Small robot cars for schools steer by skidding, so their tyres must grip a smooth classroom floor (friction about 0.8) and still stay on the rim. Please design that tyre.

Datum: the wheel's axis and middle plane, in mm. The rim's seat is 49.4 in diameter. A flange of 53 stands at each side, its inner face at ±11.3 at the seat and ±11.7 at the top, and the rim ends at ±13. The axle runs 33 above the floor. On the car's side, screw heads begin at 14.6 from the middle plane.

Each tyre carries 2.2 N, is dragged sideways with 1.4 N, and passes up to 0.045 N m from the rim. Pupils fit it by hand, without glue. We need 8,000 a year.

Grip without glue calls for a soft, stretchy ring, so I choose natural rubber, pressed and cured in a mould.

The tyre is a hollow shell, 66 mm across and 26 mm wide. Its band is 2 mm thick under the tread and stands 5.5 mm clear of the rim's seat, so it can give under load. It is also soft enough to strip off the mould's core.

Two beads, 2 mm wide, sit between the flanges. They are moulded to 47.9 mm and stretch 3 %. At a modulus of 2 MPa, the two beads' 10 mm² together pull with 0.6 N and press with 2π x 0.6 = 3.8 N. With friction of 0.8 at 24.7 mm that holds 0.07 N m, against 0.045. The sidewalls clear the flanges by 0.2 mm, so only the beads grip.

The tread is 0.8 mm deep, with 24 slanted blocks a side. The sides are half a pitch apart, so each gap faces a block on the other side. Two half rings mould it.

The model, in FreeCAD:

```python
"""Tyre. The axis is z; the middle of the tread lies on z = 0."""

import math
import FreeCAD as App
import Part
from FreeCAD import Vector

SIDES = (1, -1)  # toward +z and -z
TYRE_R = 33
WHEEL_W = 26
RIM_R = 26.5
RIM_SEAT_R = 24.7
FLANGE_TIP, FLANGE_ROOT = 1.3, 1.7
TREADS, TREAD_DEPTH, TREAD_GROOVE, TREAD_SLANT, TYRE_WALL = 24, 0.8, 1.6, 3.6, 2
BEAD_STRETCH, FLANGE_GAP = 0.75, 0.2  # only the bead grips: it is moulded 3 % under its seat

ORIGIN, Z = Vector(0, 0, 0), Vector(0, 0, 1)


def polyline(*points):
    """Straight edges through (radius, z) points."""
    return Part.makePolygon([Vector(r, 0, z) for r, z in points]).Edges


def radius_arc(start, end, radius):
    """The short arc between two (radius, z) points, bulging away from the axis."""
    p, q = Vector(start[0], 0, start[1]), Vector(end[0], 0, end[1])
    chord = q - p
    outward = Vector(abs(chord.z), 0, -chord.x if chord.z > 0 else chord.x)
    outward.normalize()
    sagitta = radius - math.sqrt(radius**2 - (chord.Length / 2) ** 2)
    return Part.Arc(p, (p + q) * 0.5 + outward * sagitta, q).toShape()


def revolved(edges):
    """The solid of revolution of a closed profile."""
    wire = Part.Wire(Part.sortEdges(edges)[0])
    return Part.Face(wire).revolve(ORIGIN, Z, 360)


half, base, bead = WHEEL_W / 2, TYRE_R - TREAD_DEPTH, RIM_SEAT_R - BEAD_STRETCH
inner, shoulder, wall_r, lip = base - TYRE_WALL, 6.9, TYRE_R - 3.4, RIM_R + FLANGE_GAP

# the tread's surface, from which the blocks are cut
profile = polyline((TYRE_R, -shoulder), (TYRE_R, shoulder))
for a in SIDES:
    profile.append(radius_arc((TYRE_R, a * shoulder), (wall_r + 0.7, a * (half - 0.2)), 8.6))
    profile += polyline((wall_r + 0.7, a * (half - 0.2)), (wall_r, a * (half - 0.6)), (inner + 0.4, a * (shoulder + 3)), (inner + 0.7, 0))
band = revolved(profile).rotated(ORIGIN, Z, 180)  # its seam lies away from the blocks

step, groove = 2 * math.pi * base / TREADS, TREAD_GROOVE
long, slant = (step - groove) / 2, TREAD_SLANT / 2

# one pitch of one side: a slanted block and a shoulder block
slanted = [(-long - slant, groove / 2), (long - slant, groove / 2), (long + slant, shoulder - 0.5), (slant - long, shoulder - 0.5)]
outer = [(-long, shoulder + 0.5), (long, shoulder + 0.5), (long, 9.8), (long - 1, 10.2), (long - 1, half), (1 - long, half), (1 - long, 10.2), (-long, 9.8)]
blocks = []
for outline in (slanted, [(y + slant, z) for y, z in outer]):
    points = [Vector(RIM_R, y, z) for y, z in outline]
    prism = Part.Face(Part.makePolygon(points + points[:1])).extrude(Vector(TYRE_R, 0, 0))
    blocks += prism.common(band).Solids
other_side = [block.mirror(ORIGIN, Z) for block in blocks]

profile = polyline((base, -shoulder), (base, shoulder)) + polyline((inner, -shoulder), (inner, shoulder))
for a in SIDES:
    profile.append(radius_arc((base, a * shoulder), (wall_r, a * half), 9.2))
    profile += polyline((wall_r, a * half), (lip, a * (half - 0.2)), (lip, a * (half - FLANGE_TIP)), (bead, a * (half - FLANGE_ROOT)),
                        (bead, a * (half - FLANGE_ROOT - TYRE_WALL)), (inner - 2, a * (half - 2.5)))  # the bead, behind the rim's flange
    profile.append(radius_arc((inner - 2, a * (half - 2.5)), (inner, a * shoulder), 3.5))
tyre = revolved(profile)

tread = []
for i in range(TREADS):
    angle = i * 360 / TREADS
    tread += [block.rotated(ORIGIN, Z, angle) for block in blocks]
    tread += [block.rotated(ORIGIN, Z, angle + 180 / TREADS) for block in other_side]
tyre = tyre.fuse(tread).removeSplitter()

result = tyre
Part.show(result)
```
